Inside a linear stage, a small limit switch has to stand on the frame's floor at each end of travel, 300 a year in all. The switch body is 12.8 mm long, 5.8 mm wide and 6.5 mm high, with two M2 holes 6.5 mm apart, to be held 8.5 mm above the floor. The floor has two M3 threads 26 mm apart on its centreline, one on each side of the switch. The trip point must be adjustable by 1.5 mm each way along the travel, with a key from straight above. A wire duct begins 11.5 mm from the centreline, and the carriage passes 20 mm above the floor. The lever load is under 1 N, and the inside is dry and lightly greased.

The load is tiny, so a bent angle of 1.5 mm aluminium is enough. It is laser-cut with all its holes and bent once, with no tooling. 5052 takes the 1.5 mm inside radius without cracking.

The foot is 38 mm long, which puts the floor screws well outside the switch where a key reaches them from above. Their slots are 3.4 mm wide with 3 mm between end centres, so the bracket slides 1.5 mm each way along the travel.

The upright is 12.5 mm high and has two 2.4 mm holes at 8.5 mm. It stands with its back 7.5 mm from the centreline. That leaves 4 mm to the duct for the M2 nuts and screw ends, and brings the switch close to the middle of the foot.

The part in build123d (millimetres):

```python
"""Switch bracket. Slots in its foot set where the switch trips; they are reached from above, under power, before the top of the stage is closed."""

from build123d import *

CLEAR = {2: 2.4, 3: 3.4, 4: 4.5, 5: 5.5, 6: 6.6}
SWITCH_UP = 8.5
SWITCH_HOLES = 6.5
BRACKET_L, BRACKET_T, BRACKET_R, BRACKET_BACK, BRACKET_TOE, BRACKET_H = 38, 1.5, 1.5, -7.5, 6, 12.5
BRACKET_SCREW_X, BRACKET_SLOT = 13, 3
BOTH = (-1, 1)

with BuildPart() as bracket:
    with BuildSketch(Plane.YZ) as section:
        Polygon((BRACKET_BACK, 0), (BRACKET_TOE, 0), (BRACKET_TOE, BRACKET_T), (BRACKET_BACK + BRACKET_T, BRACKET_T),
                (BRACKET_BACK + BRACKET_T, BRACKET_H), (BRACKET_BACK, BRACKET_H), align=None)
        fillet(section.vertices().sort_by_distance((BRACKET_BACK + BRACKET_T, BRACKET_T))[0], BRACKET_R)
        fillet(section.vertices().sort_by_distance((BRACKET_BACK, 0))[0], BRACKET_R + BRACKET_T)
    extrude(amount=BRACKET_L / 2, both=True)
    with BuildSketch():
        with GridLocations(2 * BRACKET_SCREW_X, 0, 2, 1):
            SlotCenterToCenter(BRACKET_SLOT, CLEAR[3])
    extrude(amount=BRACKET_T, mode=Mode.SUBTRACT)
    with BuildSketch(Plane.XZ.offset(-BRACKET_BACK)):
        with Locations(*[(a * SWITCH_HOLES / 2, SWITCH_UP) for a in BOTH]):
            Circle(CLEAR[2] / 2)
    extrude(amount=-BRACKET_T, mode=Mode.SUBTRACT)

result = bracket.part
```
